Each arm of our quadcopter pulls off for transport. You are designing the fitting that stays in the frame and carries it.

Datum: the fitting's middle, on the arm's axis, which rises 7° outward. Two level plates lie 20 mm above and below. Their M4 holes are 13 mm to each side, at −21.6 and +16.7 mm outward in the upper plate, −16.7 and +21.6 in the lower.

The arm's sleeve, 38 mm outside with a 30 mm bore, starts 36 mm out along the axis. A 5 mm upright lock pin crosses at 68. A 3 mm key stands at 46, 45° to one side of the underside; the side depends on the rotor's direction, and we want one fitting for both. A guide of 23.7 mm diameter fills the end, with its flange at 94. A plug of 15.6 × 8.4 mm must pass through.

Thrust is 66 N, 477 mm out. We make 80 a year.

Most of this piece is round about the arm's axis, so it is turned from 6061-T6 bar, bored 24 mm for the guide. The plug's diagonal is 17.7 mm, so it passes.

Two 56 mm flanges, 9 mm thick and 29 mm apart, give metal for the eight screws. Flats milled across them at 7° set the arm's rise, so the plates need no wedges. The moment is 66 × 0.477 = 31 N m. Over 40 mm between the flats that makes about 200 N a screw, which M4 threads in aluminium carry easily.

A 36 mm neck gives the sleeve a shoulder at 36 mm. The stub beyond is 29.92 mm, a sliding fit in the 30 mm bore. Its 3 mm wall sees about 23 MPa at the pin's hole.

I drill the key's hole on both sides of the underside. The key is pressed into one of them at assembly, and a single part serves both rotor directions.

The part in CadQuery (millimetres):

```python
"""Arm root."""

import math
import cadquery as cq

SIDES = (-1, 1)
LEAD = 0.5  # lead-in chamfers
CORE = {3: 2.5, 4: 3.3, 5: 4.2}  # tap drills
PLATE_GAP = 40
RISE = 7
FLANGE_D, FLANGE_T, FLANGE_X, ROOT_SCREW_Y = 56, 9, 19, 13
STUB_D, STUB_BORE, STUB_END, STUB_PLAY, NECK_D = 30, 24, 94, 0.08, 36
SLEEVE_X = 36
PIN_X = 32
PIN_D = 5
KEY_X = 10
KEY_D = 3
KEY_TURN = 45
KEY_FIT = 0.02


def sin(degrees):
    return math.sin(math.radians(degrees))


def cos(degrees):
    return math.cos(math.radians(degrees))


def tan(degrees):
    return math.tan(math.radians(degrees))


def root_screws(side):
    """Where a root's screws pass the upper (1) or lower (-1) plate, level, from the root's middle."""
    return [(s * FLANGE_X / cos(RISE) - side * PLATE_GAP / 2 * tan(RISE), t * ROOT_SCREW_Y) for s in SIDES for t in SIDES]


ROOT_TAP, ROOT_DRILL = 7.2, 8.4

outer, inner, stub = FLANGE_X + FLANGE_T / 2, FLANGE_X - FLANGE_T / 2, (STUB_D - STUB_PLAY) / 2
flange, tube, bore = FLANGE_D / 2, STUB_D / 2, STUB_BORE / 2
root = (
    cq.Workplane("XZ")
    .polyline([(-outer, bore + LEAD), (-outer, flange), (-inner, flange), (-inner, tube), (inner, tube), (inner, flange), (outer, flange), (outer, NECK_D / 2),
               (SLEEVE_X, NECK_D / 2), (SLEEVE_X, stub), (STUB_END - LEAD, stub), (STUB_END, stub - LEAD), (STUB_END, bore + LEAD), (STUB_END - LEAD, bore), (-outer + LEAD, bore)])
    .close()
    .revolve(360, (0, 0, 0), (1, 0, 0))
)

for side in SIDES:  # flats for the plates, which set the arm's rise
    flat = cq.Workplane("XY").box(2 * SLEEVE_X, FLANGE_D, 20).translate((0, 0, side * (PLATE_GAP / 2 + 10)))
    screws = (
        cq.Workplane("XY", origin=(0, 0, side * PLATE_GAP / 2))
        .pushPoints(root_screws(side))
        .circle(CORE[4] / 2)
        .extrude(-side * ROOT_DRILL)
        .pushPoints(root_screws(side))
        .circle(4 / 2)
        .extrude(-side * ROOT_TAP)
    )
    for tool in (flat, screws):
        root = root.cut(tool.rotate((0, 0, 0), (0, 1, 0), RISE))

pin = cq.Workplane("XY", origin=(SLEEVE_X + PIN_X, 0, 0)).circle((PIN_D + 0.3) / 2).extrude(STUB_D / 2 + 1, both=True)
root = root.cut(pin)

for hand in SIDES:
    way = (0, hand * sin(KEY_TURN), -cos(KEY_TURN))
    key = (
        cq.Workplane(cq.Plane(origin=(SLEEVE_X + KEY_X, 0, 0), xDir=(1, 0, 0), normal=way))
        .workplane(offset=STUB_D / 2 - 6)
        .circle((KEY_D - KEY_FIT) / 2)
        .extrude(6 + 1)
    )
    root = root.cut(key)

result = root
```
